We need 3,600,000 small contact tips a year for a 20 A motor breaker with two breaks a pole. Each break has one tip on a moving copper bridge and one on a fixed copper rail, and I want a single part for both.

Distances are from the pole's middle. The bridge is 6.4 mm wide and ends at 12 mm; the rail's flat begins at 6.9 mm. The tips are centred at 9.3 mm. With the contacts open, the two copper faces are 5.6 mm apart, and at least 3.5 mm of air must remain between the tips.

They close with 1.9 N a tip, carry 20 A and draw an arc when they open under load. The drive can follow up to 1.2 mm of wear, both tips together; bare copper must not meet before that is used up.

Arcing and a contact force of only 1.9 N call for a silver-based material that resists welding and keeps a low resistance. I choose silver-nickel, pressed and sintered to shape, so no silver is lost as punching scrap.

Thickness follows from wear and air gap. At 0.8 mm each, a pair holds 1.6 mm of material. The drive runs out after 1.2 mm, so 0.4 mm still covers the copper. The open gap is 5.6 - 1.6 = 4.0 mm, above the 3.5 mm asked for.

The tip is 4 x 4 mm with 0.5 mm corner radii. It covers 7.3 to 11.3 mm from the middle, so it lies wholly on the rail's flat and inside the bridge's end. Both faces are flat for brazing. A plain square is the same either way up and in any quarter turn, so one part serves both sides.

The part in build123d (millimetres):

```python
"""Contact tip. The origin is the middle of one flat face, which sits 9.3 mm from the pole's middle; Z runs through the thickness."""

from build123d import *

DRAFT = 0.55
TIP_L = 4
TIP_T = 0.8


def rise(sketch, z0, z1, mode=Mode.ADD, draft=None):
    """Extrudes a sketch from z0 to z1. If longer than 3 mm it narrows toward z1 by the mould's draft."""
    taper = DRAFT * (abs(z1 - z0) > 3) if draft is None else draft
    solids = extrude(sketch.sketch, abs(z1 - z0), taper=taper, mode=Mode.PRIVATE).solids()
    add([Pos(0, 0, z0) * (s if s.center().Z * (z1 - z0) > 0 else s.mirror(Plane.XY)) for s in solids], mode=mode)


def block(x0, x1, y0, y1, z0, z1, mode=Mode.ADD, draft=None, r=0, pair=False):
    """A rectangular pad or pocket; pair mirrors it to the other side."""
    with BuildSketch() as s:
        outline([(x0, y0), (x1, y0), (x1, y1), (x0, y1)], r)
        if pair:
            mirror(about=Plane.YZ)
    rise(s, z0, z1, mode, draft)


def outline(points, r=0, mode=Mode.ADD):
    """A polygon with round corners, in a sketch."""
    face = Face(Wire.make_polygon(points))
    face = face.fillet_2d(r, face.vertices()) if r else face
    add(face if face.normal_at().Z > 0 else -face, mode=mode)


with BuildPart() as p:
    block(-TIP_L / 2, TIP_L / 2, -TIP_L / 2, TIP_L / 2, 0, TIP_T, r=0.5)

result = p.part
```
